- Covers the front of a bath's control panel: the surface users press, read and wipe with ethanol. It keeps liquid off the switches.
- Datum: centre of the panel's recess, which is 165.5 wide, 99.5 high and 0.4 deep; u right, v up, mm.
- Three key switches at u = 6, 30, 65, v = -16. Their round stems, 6.8 across, end 0.4 above the recess's floor, level with the panel's face. They travel 0.3 at 1.3 N, and a press should take 2 to 4 N in all. The panel is open 19.5 square round each.
- Screen, 56 × 30 visible, at (-28, 17.5). A separate clear pane, 64 × 38, is bonded behind this part.
- Two lamps, 4 across, at (65, 21.5) and (65, 12.5), must show.
- Through the panel stand an encoder neck (7 across) at (32, 17.5), a safety dial (8) at (-57, -16) and a reset button (4.5) at (-48.5, -16).
- The dial turns 270° and needs a scale.
- 2,000 pieces a year.

Liquid must stay off the switches, so the keys are formed in the film itself and have no gaps round them. The film is 0.4 mm polycarbonate, thin enough to flex by 0.3 mm and flush with the panel once it is glued into the recess.

Each key is a 16.5 mm square raised by 0.4 mm, so its underside just meets the switch stem. The rim slopes gently, 0.7 mm wide for 0.4 mm of height, which forms without thinning the film much. Round each key another 1.5 mm of film is unsupported and bends with it.

The film is thermoformed first, then routed to 165 × 99 mm, so the openings are cut true to the formed keys. The screen's opening leaves a border of more than 3 mm for bonding the pane. The lamps shine through the uncut film.

Seven marks, 0.1 mm deep, stand 45° apart round the dial. The quarter without marks faces the reset button, whose hole would cut into one there.

CAD program (FreeCAD, mm):

```python
"""Overlay, its back on z = 0. The centre of the panel's recess is (0, BEZEL_V), so each v here is 64.5 more than from that datum."""

import math

import FreeCAD as App
import Part
from FreeCAD import Vector

BEZEL_V = 64.5
OVERLAY_W, OVERLAY_H, OVERLAY_T = 165, 99, 0.4
SCREEN_AT = (-28, 82)
SCREEN = (56, 30)
KNOB_AT = (32, 82)
KEYS, KEY_S, KEY_H, KEY_R = [(u, 48.5) for u in (6, 30, 65)], 16.5, 0.4, 3.5  # embossed in the unbroken film
DIAL_AT, DIAL_D, DIAL_TURN, RESET_AT, RESET_D = (-57, 48.5), 8, 270, (-48.5, 48.5), 4.5
TICKS, TICK_R, TICK_L, TICK_W, TICK_DEEP = 7, 7, 2.4, 0.8, 0.1


def rounded_rectangle(at, w, h, r, z=0):
    x, y = w / 2 - r, h / 2 - r
    corners = [(x, y), (-x, y), (-x, -y), (x, -y)]
    arcs = [
        Part.makeCircle(r, Vector(at[0] + u, at[1] + v, z), Vector(0, 0, 1), 90 * i, 90 * (i + 1))
        for i, (u, v) in enumerate(corners)
    ]
    edges = []
    for i, arc in enumerate(arcs):
        following = arcs[(i + 1) % 4]
        edges += [arc, Part.makeLine(arc.Vertexes[-1].Point, following.Vertexes[0].Point)]
    return Part.Wire(edges)


def panel_openings(play):
    screen = rounded_rectangle(SCREEN_AT, SCREEN[0] + play, SCREEN[1] + play, 2)
    openings = [Part.Face(screen).extrude(Vector(0, 0, OVERLAY_T))]
    for at, d in ((KNOB_AT, 7.5), (DIAL_AT, DIAL_D), (RESET_AT, RESET_D)):
        openings.append(Part.makeCylinder((d + play) / 2, OVERLAY_T, Vector(*at, 0)))
    return openings


def tick_places():
    return [
        App.Placement(Vector(*DIAL_AT, 0), App.Rotation(Vector(0, 0, 1), 45 + k * DIAL_TURN / (TICKS - 1)))
        * App.Placement(Vector(TICK_R, 0, 0), App.Rotation())
        for k in range(TICKS)
    ]


def key_pillows(z):
    """The three keys, standing on z."""
    inset = KEY_H * math.tan(math.radians(60))
    pillows = []
    for at in KEYS:
        base = rounded_rectangle(at, KEY_S, KEY_S, KEY_R, z)
        top = rounded_rectangle(at, KEY_S - 2 * inset, KEY_S - 2 * inset, KEY_R - inset, z + KEY_H)
        pillows.append(Part.makeLoft([base, top], True, True))
    return pillows


def tick_slot():
    x, r, z = (TICK_L - TICK_W) / 2, TICK_W / 2, OVERLAY_T - TICK_DEEP
    outline = Part.Wire([
        Part.makeLine(Vector(-x, -r, z), Vector(x, -r, z)),
        Part.Arc(Vector(x, -r, z), Vector(x + r, 0, z), Vector(x, r, z)).toShape(),
        Part.makeLine(Vector(x, r, z), Vector(-x, r, z)),
        Part.Arc(Vector(-x, r, z), Vector(-x - r, 0, z), Vector(-x, -r, z)).toShape(),
    ])
    return Part.Face(outline).extrude(Vector(0, 0, TICK_DEEP))


outline = rounded_rectangle((0, BEZEL_V), OVERLAY_W, OVERLAY_H, 1)
overlay = Part.Face(outline).extrude(Vector(0, 0, OVERLAY_T))
overlay = overlay.cut(panel_openings(0.7))
overlay = overlay.fuse(key_pillows(OVERLAY_T)).removeSplitter()
overlay = overlay.cut(key_pillows(0))
tick = tick_slot()
overlay = overlay.cut([tick.transformed(place.toMatrix()) for place in tick_places()])

result = overlay.removeSplitter()
Part.show(result)
```
